Propeller for a caged toy quadcopter, the hand that turns anticlockwise seen from above. Datum: rotor axis, at the top of the drive gear's 2.2 mm seat, on which the hub rests.

- Shaft: plain, 1.0 mm, ending 8.0 mm above the datum. Press fit only; it must come off again for replacement.
- Cage: clips and bosses stand at 29.1 mm radius. Struts below rise to 1.5 mm above the datum at 27 mm radius, and the ribs above stay over 10 mm.
- A pinion, 3.8 mm across, stands 5.4 mm from the axis with its top 0.9 mm below the datum.

Hover takes 0.125 N at about 11,900 rpm. Full lift is 0.2 N at 14,900 rpm, with 1.48 N mm available. Blades will hit curtains and fingers, so they must bend and not splinter. Yearly need: 400,000.

Hover power falls as the disc grows, so the propeller fills the cage: 55.2 mm across, which leaves about 1.5 mm to the clips.

PP bends in a strike and springs back. The moulding has three broad cambered blades, about 11.4 mm wide in plan at 10 mm radius. Their pitch falls from 29° there to 14° at 23.5 mm, as the speed through the air rises. They thin from about 1.0 mm at the hub to 0.8 mm at the tip, and the mould parts along their camber. Thrust and torque are to be tested.

The hub is 4.7 mm across and 8.9 mm high. Only the top 2 mm of its bore grips, at 0.95 mm on the 1.0 mm shaft; a press over the full length would be hard to get on and off. Below that a 1.04 mm bore guides the hub and keeps it upright. A recess 1.9 mm deep leaves the shaft's end below the hub's top.

CAD program (CadQuery, mm):

```python
"""Propeller A. The brief's datum lies at z = 26.6, the hub's underside."""

import math
import cadquery as cq

DRAFT = 0.6
SLOPE = math.tan(math.radians(DRAFT))
PROP_D, BLADES = 55.2, 3
HUB_D, HUB_BOTTOM, HUB_WAIST, HUB_TOP, HUB_SINK_D, HUB_SINK = 4.7, 26.6, 30, 35.5, 2.5, 1.9
HUB_GUIDE_D, HUB_GRIP_D, HUB_GRIP_L = 1.04, 0.95, 2  # the grip is 0.95 ±0.03, tight over that whole band, and short, so that it goes on and off by hand
CAMBER, BLADE_EDGE = 0.11, 0.65
BLADE_ROWS = ((1, 2, 34.3, -2.2, 30.8, 1.3), (5.5, 3.9, 34.1, -5.7, 27.9, 1.1), (10, 4.9, 33.8, -7.3, 27, 1.05), (14.5, 4.9, 33.6, -6.5, 28.3, 0.95),
              (19, 4.4, 33.4, -5.3, 29.9, 0.9), (23.5, 3.7, 33.2, -4.1, 31.2, 0.85), (28, 2.9, 33, -3, 32.1, 0.8))
LEADING_EDGE = ((1.5, 1.2), (5, 3.2), (10, 4.5), (16, 4.4), (24.8, 3.1))
TRAILING_EDGE = ((24.8, -3.4), (9.7, -7), (1.5, -0.9))


def turned(*points):
    """An outline of radii and heights, revolved about Z."""
    return cq.Workplane("XZ").polyline(points).close().revolve(360, (0, 0), (0, 1))


def post(d, root, tip):
    """A boss or a cored hole: d across at the height of its root, drafted toward its tip."""
    return turned((0, root), (d / 2, root), (d / 2 - abs(tip - root) * SLOPE, tip), (0, tip))


def press_bore(d, bottom, top, lead):
    """Grips a shaft, which enters from below."""
    return turned((0, bottom), (d / 2 + lead, bottom), (d / 2, bottom + 0.3), (d / 2, top), (0, top))


def camber_line(row, lift=0, edge=0):
    """Leading edge, middle and trailing edge of a station, raised by lift in the middle and by edge at the ends."""
    _, y0, z0, y1, z1, _ = row
    return (y0, z0 + edge), ((y0 + y1) / 2, (z0 + z1) / 2 + CAMBER * (y0 - y1) + lift), (y1, z1 + edge)


def blade():
    stations = []
    for row in BLADE_ROWS:
        upper, lower = (camber_line(row, side * row[5] / 2, side * BLADE_EDGE / 2) for side in (1, -1))
        stations.append(
            cq.Workplane("YZ", origin=(row[0], 0, 0))
            .bezier(through(upper))
            .lineTo(*lower[2])
            .bezier(through(lower[::-1]))
            .close()
            .val()
        )

    leading = cq.Workplane("XY").spline(LEADING_EDGE)
    edge = leading.val()
    tangents = (
        edge.tangentAt(edge._geomAdaptor().LastParameter(), mode="parameter"),
        cq.Vector(*TRAILING_EDGE[1]) - cq.Vector(*TRAILING_EDGE[0]),
    )
    outline = (
        leading.spline([LEADING_EDGE[-1], (PROP_D / 2, 0), TRAILING_EDGE[0]], tangents=tangents)
        .lineTo(*TRAILING_EDGE[1])
        .lineTo(*TRAILING_EDGE[2])
        .close()
        .val()
    )
    planform = cq.Sketch().face(outline).clean().vertices("<Y").fillet(0.8)
    prism = (
        cq.Workplane("XY", origin=(0, 0, HUB_BOTTOM - 1))
        .placeSketch(planform)
        .extrude(HUB_TOP - HUB_BOTTOM + 2)
    )
    return cq.Workplane(obj=cq.Solid.makeLoft(stations)).intersect(prism)


def through(points):
    """Control points of the parabola through three points."""
    a, b, c = (cq.Vector(*p) for p in points)
    return [a, b * 2 - (a + c) * 0.5, c]


def make_propeller_a():
    """Turns anticlockwise, seen from above."""
    r, grip = HUB_D / 2, HUB_TOP - HUB_SINK - HUB_GRIP_L
    bend = 0.7 * math.sqrt(0.5)
    propeller = (
        cq.Workplane("XZ")
        .moveTo(0, HUB_BOTTOM)
        .lineTo(r - 0.05, HUB_BOTTOM)
        .lineTo(r, HUB_WAIST)
        .lineTo(r - 0.06, HUB_TOP - 0.7)
        .threePointArc((r - 0.76 + bend, HUB_TOP - 0.7 + bend), (r - 0.76, HUB_TOP))
        .lineTo(0, HUB_TOP)
        .close()
        .revolve(360, (0, 0), (0, 1))
        .rotate((0, 0, 0), (0, 0, 1), 180 / BLADES)
    )
    one = blade()
    for i in range(BLADES):
        propeller = propeller.union(one.rotate((0, 0, 0), (0, 0, 1), i * 360 / BLADES))
    return (
        propeller
        .cut(post(HUB_SINK_D, HUB_TOP, HUB_TOP - HUB_SINK))
        .cut(press_bore(HUB_GUIDE_D, HUB_BOTTOM, grip - 0.3, 0.3))
        .cut(press_bore(HUB_GRIP_D, grip - 0.3, HUB_TOP - HUB_SINK, (HUB_GUIDE_D - HUB_GRIP_D) / 2))
    )


result = make_propeller_a()
```
